- Carries one pole (line, neutral or ground) along a row of three outlets.
- Each outlet offers a flat metal tail with a 2.2 mm hole. The holes lie on one straight line at 0, 79 and 158 mm, and the tails are soldered.
- At the right end, beyond 158 mm, up to two 14 AWG leads must be attached before soldering, and stay put. At the left end one thinner lead is wrapped on.
- Two more of these run parallel, 8.65 mm away on either side. Toward the middle of the case there is free room.
- Current: up to 15 A, at no more than 5 A/mm².
- The outlets are already fixed at their pitch when this part goes in, from the right.
- 60,000 a year.

Fifteen amperes at 5 A/mm² need 3 mm² of copper. A round wire of 2 mm has 3.14 mm², so it runs at 4.8 A/mm², and it slides through the 2.2 mm holes. Wire from the coil needs only straightening, cutting and one bend, where a stamped bar would need a tool and leave scrap. It is tinned for soldering.

The straight run is 168 mm: the 158 mm between the outer tails and 5 mm past each. The left end stays straight, because it has to be threaded through all three tails.

The right end turns back in a hook of 3 mm radius with a 4 mm leg. The leads are looped through it, the hook is pinched shut, and the solder then has no pull to carry. The hook lies in one plane, so it can be turned toward the free middle of the case and comes no nearer to the parallel wires.

The part in CadQuery (millimetres):

```python
"""Front bus. x starts at the wire's left end, 5 mm before the first tail's hole, so the holes lie at x = 5, 84 and 163."""

import cadquery as cq

DUPLEX_PITCH = 79
FRONT_X = [(i - 0.5) * DUPLEX_PITCH for i in range(3)]
BUS_D = 2
BUS_STUB, HOOK_R, HOOK_L = 5, 3, 4  # each bus ends close to its last tails, with a hook for the leads at the right


def bus_length(centres):
    return centres[-1] - centres[0] + 2 * BUS_STUB


centres = FRONT_X
run = bus_length(centres)

path = (
    cq.Workplane("XY")
    .moveTo(0, 0)
    .lineTo(run, 0)
    .threePointArc((run + HOOK_R, HOOK_R), (run, 2 * HOOK_R))
    .lineTo(run - HOOK_L, 2 * HOOK_R)
)

result = cq.Workplane("YZ").circle(BUS_D / 2).sweep(path)
```
